A carrier robot speaks its warnings through a loudspeaker in its tail. This part covers the speaker and lets the sound out.

Sizes in mm, from the middle of the recess:

- The recess opening is 132 wide and 67 high, in a skin 1.9 thick.
- Four posts with M3 threads stand at (±59, ±26). Their ends lie 3.1 inside the skin's outer face.
- The speaker, 3 W, has a front of 100 × 40, centred, 3.8 behind the posts' ends.
- Nothing may stand out from the skin, as the tail backs up to a wall dock.
- Fingers and pens must stay out. It has to come off from outside.
- Indoors, with paper dust; 300 a year.

With 3.1 between the posts and the skin's face, sheet and screw heads have to share the depth. A sheet of 1.21 leaves 1.9, and an M3 button head takes 1.65 of that, so nothing stands out.

The cover is a flat 130.5 × 65.5 plate, which leaves 0.75 all round for the coating and for the weld scatter of the recess. It is laser cut from 5052 aluminium and powder coated. Four 3.4 holes meet the posts.

The grille is 23 × 5 holes of 2.5, at a pitch of 5 × 4.5. That keeps out a finger or a pen and opens about 560 mm², most of it in front of the speaker. The laser cuts the holes with the outline, so they need no punch. The field is centred 11 below the middle, and its corner holes stay clear of the lower screw heads by 3.

CAD program (CadQuery, mm):

```python
"""Speaker cover."""

import cadquery as cq

THIN = 1.21
CLEAR = {3: 3.4, 4: 4.5, 5: 5.5, 6: 6.6, 8: 9}
RECESS = (132, 67)
COVER_SCREWS = (118, 52)
GRILLE, GRILLE_PITCH, GRILLE_HOLE, GRILLE_DROP = (23, 5), (5, 4.5), 2.5, 11

cover = (
    cq.Workplane("XY")
    .rect(RECESS[0] - 1.5, RECESS[1] - 1.5)
    .extrude(THIN)
    .edges("|Z")
    .fillet(1.5)
)
screws = cq.Workplane("XY").rarray(*COVER_SCREWS, 2, 2).circle(CLEAR[3] / 2).extrude(THIN)
grille = (
    cq.Workplane("XY", origin=(0, -GRILLE_DROP, 0))
    .rarray(*GRILLE_PITCH, *GRILLE)
    .circle(GRILLE_HOLE / 2)
    .extrude(THIN)
)

result = cover.cut(screws).cut(grille)
```
